Two arms, one each side, hold a bottle guide frame out in front of a packing table. That makes 40 a year.

Take the M10 wing-nut bolt at the table as datum. A ledge 280 to 316 mm ahead supports the arm from below, 23 mm under the bolt. The frame's side bar, 8 mm thick and in line with your arm, ends 544 mm ahead. Its edges lie 9 and 49 mm below the bolt, and the arm must carry it. In the same plane a spacer block stands 494 to 540 mm ahead, and its underside is 22.5 mm below the bolt. The arm must clear it.

Each arm carries 100 N of frame at 794 mm ahead. If the head comes down on the frame's front roller, add 465 N at 1000 mm.

The spacer decides the shape. An arm straight from the bolt to the frame would run into it, so mine drops behind the spacer and passes 10.5 mm beneath it.

I cut the arm by laser from 8 mm mild steel plate, the side bar's thickness, so the two lie flush. It is 45 mm deep over the ledge and 40 mm deep in front. The worst plain section is just ahead of the crank, 399 mm from the bolt: 465 N × 601 mm + 100 N × 395 mm = 319 N m, on 2133 mm³, gives 150 MPa. Mild steel yields at 235.

At the front a toe reaches 25 mm under the side bar. The bar rests on it, and the weld runs along the toe and 16 mm up the bar's end. That weld is stressed about as highly. The bolt hole is 11 mm. The corners at the crank and the rear end are rounded to 4 mm.

The model, in CadQuery:

```python
"""Cranked arm. The origin is the wing nut's bolt; the toe reaches under the guide frame."""

import cadquery as cq


def stock(kind, w, h, wall=0):
    """A stock section: w along Y, h along Z."""
    return {"type": kind, "w": w, "h": h, **({"wall": wall} if wall else {})}


CLEAR = {4: 4.5, 5: 5.5, 6: 6.6, 8: 9, 10: 11, 12: 13, 16: 18, 20: 21}
TABLE_Z = 750
TABLE_T = 5
MEMBER, MEMBER_Z = stock("angle", 45, 45, 8), TABLE_Z - TABLE_T
MEMBER_FOOT = MEMBER_Z - MEMBER["h"]
MEMBER_BOLT_Z = 723
GUIDE_X, GUIDE_SIZE, GUIDE_Z, GUIDE_BAR = -252, 500, 714, stock("rect", 8, 40)
GUIDE_HALF = GUIDE_SIZE / 2
CRANKED_T, PIVOT_X = 8, 542

heel, sole = GUIDE_X + GUIDE_HALF, GUIDE_Z - GUIDE_BAR["h"]
corners = [(heel - 25, 650), (164, 650), (214, MEMBER_FOOT), (570, MEMBER_FOOT), (570, MEMBER_Z), (196, MEMBER_Z), (143, 690), (heel, 690), (heel, sole), (heel - 25, sole)]

result = (
    cq.Workplane("XY")
    .polyline([(x - PIVOT_X, z - MEMBER_BOLT_Z) for x, z in corners])
    .close()
    .extrude(CRANKED_T)
    .edges("|Z")
    .filter(lambda e: e.Center().x > 100 - PIVOT_X)
    .fillet(4)
    .faces(">Z")
    .workplane(origin=(0, 0, 0))
    .hole(CLEAR[10])
)
```
